A servo motor's angle sensor is turned by hand until its signal is right, then locked by three of these, 120° apart. Radii are from the shaft axis.

- Sensor: rim 36.8 across, to be pressed on its flat rear face. Its body, 33.5 across, stands up inside the rim and must not be touched.
- Housing: a ledge level with the rim's face begins at radius 22. The floor between the two lies 0.3 deeper.
- M2.5 thread at radius 21.
- The place is a round niche, 9 across, centred at radius 20.3.
- Press the rim with at least 50 N each, even if it sits 0.2 low.
- The part lies beside windings fed at 10 kHz and must not lead stray flux.
- Height over the ledge, without the screw: 3 at most.
- 1,800 a year.

This is a small two-armed lever: the screw pulls in the middle, the nose bears on the rim and the heel on the ledge. A flat piece is enough, because ledge and rim are level and the lower floor lets the clamp tilt onto a low rim.

From the screw the nose reaches 4 inward, to radius 17.0. It covers 1.4 of the rim and, pointing straight at the shaft, stays 0.25 off the sensor's body. The heel reaches 2.7 outward and rests on 1.7 of ledge. On a low rim it bears on the nose's tip and the ledge's edge. That edge is curved, and under the clamp's sides it comes in to 21.72, so the arms are 4 and 0.72, and 50 N needs 330 N at the screw. Beside the 2.7 hole that bends the 2 mm plate with 200 Nmm / 2.9 mm³ = 69 MPa, which 304 bears easily. The screw is to be tightened to 0.25 Nm: it then pulls with about 500 N, which gives 76 N at the nose and 105 MPa in the plate. The 0.7 Nm that an M2.5 screw can take would bring some 300 MPa and bend the clamp for good.

304 is hardly magnetic and needs no plating. The clamps are laser-cut and tumbled. At 7 wide, with corners of radius 1.5 at the heel, they drop into the round niche. But the niche doesn't keep them from turning with the screw, and if the nose had such corners too, one would touch the sensor's body after 10°. So the nose's end is rounded to radius 3.5: no point of it is more than 4 from the screw, and it clears the body however the clamp turns.

CAD program (CadQuery, mm):

```python
"""Resolver clamp. The nose, toward -X, bears on the resolver's rim, and the heel on the housing's ledge.

The origin is on the screw's axis, 21 from the shaft's, in the clamp's underside.
"""

import cadquery as cq

CLAMP_NOSE = 4
CLAMP_HEEL = 2.7
CLAMP_W = 7
CLAMP_T = 2
CLAMP_R = 1.5  # the heel's corners
CLAMP_HOLE = 2.7

result = (
    cq.Workplane("XY")
    # A half round, nowhere more than CLAMP_NOSE from the screw: it clears the resolver's body even if the clamp turns
    .moveTo(CLAMP_W / 2 - CLAMP_NOSE, CLAMP_W / 2)
    .threePointArc((-CLAMP_NOSE, 0), (CLAMP_W / 2 - CLAMP_NOSE, -CLAMP_W / 2))
    .lineTo(CLAMP_HEEL, -CLAMP_W / 2)
    .lineTo(CLAMP_HEEL, CLAMP_W / 2)
    .close()
    .extrude(CLAMP_T)
    .edges("|Z and >X")
    .fillet(CLAMP_R)
    .cut(cq.Workplane("XY").circle(CLAMP_HOLE / 2).extrude(CLAMP_T))
)
```
